A thin aluminium paint cup has to be clamped on the threaded elbow that carries it, and its paint must drain through the same joint. A mesh strainer plugs in on top.

Datum: the inside of the cup's floor, which is flat over 16.1 mm and has a 10.2 mm hole. Below are 0.9 mm of floor and a 1 mm sealing washer, 10.2 × 14 mm. Then comes the elbow, tapped M10 × 1 to 12.8 mm below the datum. The elbow's 6 mm cross passage is centred 15.9 mm down and must stay open. The strainer's slit spigot is 6.1 mm across at its tip and 7 mm long.

Tightening is done from above, down a cup 119 mm deep. The full cup, 0.6 kg with its centre 60 mm up, may be tipped on its side. Strong thinner is used daily. We build 30,000 a year.

One hollow screw does all three jobs. It is turned from C360 brass and nickel plated.

The flange is 16 mm across, as wide as the flat floor allows, so it spreads the clamp on 0.9 mm metal without riding up the corner. A tipped cup gives 0.35 N·m; over the washer's 7 mm radius it starts to lift off at 50 N of clamp. Keeping the washer pressed all round takes 130 N, still little for an M10 thread. On top is a 10 mm hexagon, 3 mm high, for a long socket.

The M10 thread ends 10.8 mm down, 2 mm above the cross passage. An 8.5 mm relief under the flange, 1.5 mm long, ends inside the washer, so the thread can pull up fully. Sealant on the thread locks it and stops paint creeping up from the elbow. Paint can also get under the flange and through the floor's hole; there only the tightened washer keeps it in.

The 6 mm reamed bore lets paint through and grips the strainer's 6.1 mm tip. Paint drains over a lip 5 mm above the floor, so at least 0.9 ml stays in the cup; that is the cost of clamping from inside.

The model, in FreeCAD:

```python
"""Cup bush."""

from math import cos, radians, sin, tan

import FreeCAD as App
import Part
from FreeCAD import Vector

M10 = (10, 1)
START = -10.8
FLATS = 10
BORE = 6

d, pitch = M10
thread_edge = 0.7 * pitch
edge = 0.2
hex_d = 1.16 * FLATS
hex_edge = 0.09 * FLATS

# (radius, z) along the turned piece, with its edges broken
outline = [
    (0, START),
    (d / 2 - thread_edge, START),
    (d / 2, START + thread_edge),
    (d / 2, -1.5 - thread_edge),
    (d / 2 - thread_edge, -1.5),
    (8.5 / 2, -1.5),
    (8.5 / 2, 0),
    (16 / 2 - edge, 0),
    (16 / 2, edge),
    (16 / 2, 2 - edge),
    (16 / 2 - edge, 2),
    (hex_d / 2, 2),
    (hex_d / 2, 5 - hex_edge * tan(radians(30))),
    (hex_d / 2 - hex_edge, 5),
    (0, 5),
]

profile = Part.makePolygon([Vector(r, 0, z) for r, z in outline + outline[:1]])
piece = Part.Face(profile).revolve(Vector(0, 0, 0), Vector(0, 0, 1), 360)

# hexagon
corner_r = FLATS / cos(radians(30)) / 2
corners = [
    Vector(corner_r * cos(radians(a)), corner_r * sin(radians(a)), 2)
    for a in range(0, 360, 60)
]
hexagon = Part.Face(Part.makePolygon(corners + corners[:1])).extrude(Vector(0, 0, 3))
around_flats = Part.makeCylinder(hex_d, 3, Vector(0, 0, 2)).cut(hexagon)
piece = piece.cut(around_flats)

# reamed bore
bore = Part.makeCylinder(BORE / 2, 5 - START + 2, Vector(0, 0, START - 1))
result = piece.cut(bore)

Part.show(result)
```
